Each vacuum gauge head has seven contact pins, so we need 35,000 a year. A pin passes through a 3 mm plate, sealed in a glass bead that is fired at 1000 °C and expands about 5 ppm/K.

Take the plate's inner face as zero, inward positive. Outside, the plug's socket needs a 1 mm round contact that stands 6.5 mm proud of the plate, with an end that enters easily. Inside, wires up to 1 mm thick are spot welded along some pins. They need 2.5 mm of lap and must start 1 mm from the plate, which is earthed. A thin metal pipe starts at 4.5 mm, and one pin stands over its mouth; keep 0.8 mm between them.

Current is 0.13 A at most. The inner end sees vacuum, and the head is baked at 150 °C.

At 35,000 a year, a pin should be one crop and one blow. It is plain 1 mm Kovar wire, because Kovar expands with the sealing glass, with both ends rounded in a header.

The length is a sum: 6.5 mm for the socket, 3 mm through the plate and 3.5 mm inside, or 13 mm. The inner 3.5 mm is the 1 mm gap to the plate plus the 2.5 mm lap. It ends 1 mm short of the pipe.

Both ends have the same 0.25 mm radius. Outside it leads into the socket, and since the ends match, the pin can go into the firing jig either way up. There is no head or collar: the glass grips the plain shank. After firing, the exposed metal is pickled and nickel plated for the contact.

The part in build123d (millimetres):

```python
"""Pin. Z counts outward from its inner end, so the plate's inner face lies at Z = PIN_IN."""

from build123d import *

HEADER_T = 3
PIN_D, PIN_OUT, PIN_TIP_R = 1, 6.5, 0.25
PIN_IN = 3.5
PIN_L = PIN_OUT + HEADER_T + PIN_IN
UPRIGHT = (Align.CENTER, Align.CENTER, Align.MIN)


def rings(part, d, *heights):
    """The circular edges of diameter d; only those at the given heights, if any are given."""
    return [e for e in part.edges().filter_by(GeomType.CIRCLE)
            if abs(2 * e.radius - d) < 1e-3 and (not heights or any(abs(e.arc_center.Z - z) < 1e-3 for z in heights))]


with BuildPart() as pin:
    Cylinder(PIN_D / 2, PIN_L, align=UPRIGHT)
    fillet(rings(pin, PIN_D), PIN_TIP_R)

result = pin.part
```
